Design the piston of a double-acting air cylinder, 300 a year. It turns air at 17.2 bar into 31.4 kN.

- Tube bore 152.4 mm. The covers' flat stops are 77.9 mm apart and touch the piston outside 127 mm diameter.
- Stroke 50.8 mm, +1/-0, at up to 500 mm/s
- Rod journal 31.67 mm, on the axis
- Clamped with 39 kN between two steel faces, each 49.8 mm across outside
- Seals to be carried: two one-way cups, 142.9 x 152.4 x 4.76 mm; one split guide band, 6.35 wide and 1.55 thick; one O-ring, 31.5 x 2, against the rod at the front face
- Unlubricated air, 5 to 60 °C
- Low moving mass, since the end cushions must stop it

Thickness comes straight from the stroke: 77.9 - 26.6 = 51.3 mm, the middle of the tolerance. That width also has to hold three grooves. The cups sit 2.8 mm from each face with their lips outward, one for each direction, and the band runs between them.

The body is 151.7 mm across, 0.7 under the bore. The band's root is 149.05 mm, so the band stands out to 152.15 and touches the tube before the metal does.

6061-T6 keeps the moving mass low. The clamping presses its front face with about 40 MPa, on the ring outside the O-ring's recess. At the stops, the solid metal inside the cup grooves offers 3,365 mm², so the full push gives 9 MPa.

Outside, grooves and bore are turned in one chucking, which keeps the band true to the rod.

CAD program (build123d, mm):

```python
"""Piston."""

from build123d import *

INCH = 25.4
BORE = 6 * INCH
STROKE = 2 * INCH
OVERTRAVEL = 0.5  # the middle of the stroke's tolerance, +1/-0
TRAVEL = STROKE + OVERTRAVEL
CHAMFER = 0.5
CORD_GAP = 1.6
CORD_ROOM = 2.7
SPIGOT_H = 5.5
TUBE_L = 1.5 * INCH + STROKE
PISTON_D, PISTON_T, PISTON_BORE = BORE - 0.7, TUBE_L - 2 * SPIGOT_H - TRAVEL, 1.25 * INCH
CUP_ROOT_D = 5.625 * INCH
CUP_GROOVE_W = 5.1
PISTON_LAND = 2.8
BAND_ROOT_D = 149.05
BAND_GROOVE_W = 6.5
JOURNAL_D = PISTON_BORE - 0.08
UP = (Align.CENTER, Align.CENTER, Align.MIN)


def half_section(*corners):
    """The half section of a round piece, from its corners as (diameter, height)."""
    with BuildSketch(Plane.XZ) as section:
        Polygon(*[(d / 2, z) for d, z in corners], align=None)
    return section.sketch


def ring_section(inner_d, outer_d, z, width):
    """The half section of a plain ring or groove that rises from z."""
    return half_section((inner_d, z), (outer_d, z), (outer_d, z + width), (inner_d, z + width))


def rim(builder, d, *heights):
    """The round edges of one diameter at the given heights."""
    rounds = builder.edges().filter_by(GeomType.CIRCLE)
    return [e for e in rounds if abs(2 * e.radius - d) < 1e-3 and any(abs(e.arc_center.Z - z) < 1e-3 for z in heights)]


with BuildPart() as piston:
    Cylinder(PISTON_D / 2, PISTON_T, align=UP)
    with Locations((0, 0, PISTON_T)):
        CounterBoreHole(PISTON_BORE / 2, JOURNAL_D / 2 + CORD_GAP, CORD_ROOM)
    chamfer(rim(piston, PISTON_D, 0, PISTON_T) + rim(piston, PISTON_BORE, 0) + rim(piston, JOURNAL_D + 2 * CORD_GAP, PISTON_T), CHAMFER)
    for z in (PISTON_LAND, PISTON_T - PISTON_LAND - CUP_GROOVE_W):
        revolve(ring_section(CUP_ROOT_D, PISTON_D, z, CUP_GROOVE_W), Axis.Z, mode=Mode.SUBTRACT)
    revolve(ring_section(BAND_ROOT_D, PISTON_D, (PISTON_T - BAND_GROOVE_W) / 2, BAND_GROOVE_W), Axis.Z, mode=Mode.SUBTRACT)

result = piston.part
```
